Every leg socket we make is a printed nylon shell for one limb, and each has to connect to the same pump. Design the metal interface that stays in the socket.

Datum is the socket's lower edge. From below comes the pump's flange, 63.6 mm in diameter, with its flat top at 12 mm. It needs centring within 0.1 mm and a smooth face for a small gasket. A loose ring with a male M66 × 1 thread draws it up with 10 kN. Air from the limb has to reach the gasket through a central 4 mm hole.

The socket's neck is 80 mm across outside. The limb's end lies 27 mm above the datum, so nothing may rise higher.

Loads: 1100 N down, 155 N m of bending, both doubled at proof, and 15 N m of twist. The connection to the nylon must hold without relying on adhesive alone. 200 a year.

Since adhesive alone is not trusted, the plate has to be clamped and keyed to the nylon as well. A stub with an M16 × 1 thread rises from its middle to 26 mm and takes a nut inside the socket, with the 4 mm air hole running through it. Two blind holes, 6 mm wide and 2 mm deep, take pegs of the socket at 26 mm radius: 15 / 0.052 = 290 N on each.

The body is 72 mm in diameter and 16 mm high, which leaves the neck about 3 to 4 mm of nylon. Two grooves round it, 3 mm wide and 0.8 mm deep, let the resin lock.

Inside, the M66 × 1 thread runs up to 8 mm, followed by a relief and a 63.7 mm pilot that centres the flange. The floor above is 4 mm thick. All of this is round, so it is turned from 6061 in two set-ups, and only the peg holes are milled.

CAD program (FreeCAD, mm):

```python
"""Socket plate."""

import FreeCAD as App
import Part
from FreeCAD import Vector

NECK_Z = 79.5  # housing's lower edge to the socket's
RELIEF_W = 2
RING_THREAD = 66
HOUSING_H = 91.5
FLANGE_D = 63.6
SOCKET_PLATE_D = 72
SOCKET_PLATE_H = 16
AIR_PORT_D = 4
BOND_GROOVES = (3, 8.5)
BOND_GROOVE_W = 3
BOND_GROOVE_DEEP = 0.8
SOCKET_PLATE_R, PLATE_FLOOR, PLATE_THREAD_TOP, PLATE_PILOT_D = SOCKET_PLATE_D / 2, HOUSING_H - NECK_Z, 8, FLANGE_D + 0.1
STUB_THREAD = 16
STUB_BLEND = 1
NUT_TOP = 26
PEG_D = 6
PEG_H = 2
PEG_R = 26
SOCKET_PLATE_OUT = [(SOCKET_PLATE_R - 0.3, 0), (SOCKET_PLATE_R, 0.3),
                    *[p for z in BOND_GROOVES for p in ((SOCKET_PLATE_R, z), (SOCKET_PLATE_R - BOND_GROOVE_DEEP, z), (SOCKET_PLATE_R - BOND_GROOVE_DEEP, z + BOND_GROOVE_W), (SOCKET_PLATE_R, z + BOND_GROOVE_W))],
                    (SOCKET_PLATE_R, SOCKET_PLATE_H - 3), (SOCKET_PLATE_R - 3, SOCKET_PLATE_H), (STUB_THREAD / 2, SOCKET_PLATE_H), (STUB_THREAD / 2, NUT_TOP - 0.6), (STUB_THREAD / 2 - 0.6, NUT_TOP)]
SOCKET_PLATE_IN = [(RING_THREAD / 2 + 0.3, 0), (RING_THREAD / 2, 0.3), (RING_THREAD / 2, PLATE_THREAD_TOP), (RING_THREAD / 2 + 0.2, PLATE_THREAD_TOP), (RING_THREAD / 2 + 0.2, PLATE_THREAD_TOP + RELIEF_W),
                   (PLATE_PILOT_D / 2, PLATE_THREAD_TOP + RELIEF_W), (PLATE_PILOT_D / 2, PLATE_FLOOR), (AIR_PORT_D / 2, PLATE_FLOOR), (AIR_PORT_D / 2, NUT_TOP)]


def half_section(outside, inside):
    """The face of a turned piece: radius and height of its outside and its bore, both from the bottom up."""
    points = [Vector(r, 0, z) for r, z in outside + inside[::-1]]
    return Part.Face(Part.makePolygon(points + points[:1]))


plate = half_section(SOCKET_PLATE_OUT, SOCKET_PLATE_IN).revolve(Vector(0, 0, 0), Vector(0, 0, 1), 360)

# blend at the foot of the stub
stub_foot = [e for e in plate.Edges
             if isinstance(e.Curve, Part.Circle)
             and abs(e.Curve.Radius - STUB_THREAD / 2) < 1e-6
             and abs(e.Curve.Center.z - SOCKET_PLATE_H) < 1e-6]
plate = plate.makeFillet(STUB_BLEND, stub_foot)

for x in (-PEG_R, PEG_R):
    plate = plate.cut(Part.makeCylinder(PEG_D / 2, PEG_H, Vector(x, 0, SOCKET_PLATE_H - PEG_H)))

result = plate
Part.show(result)
```
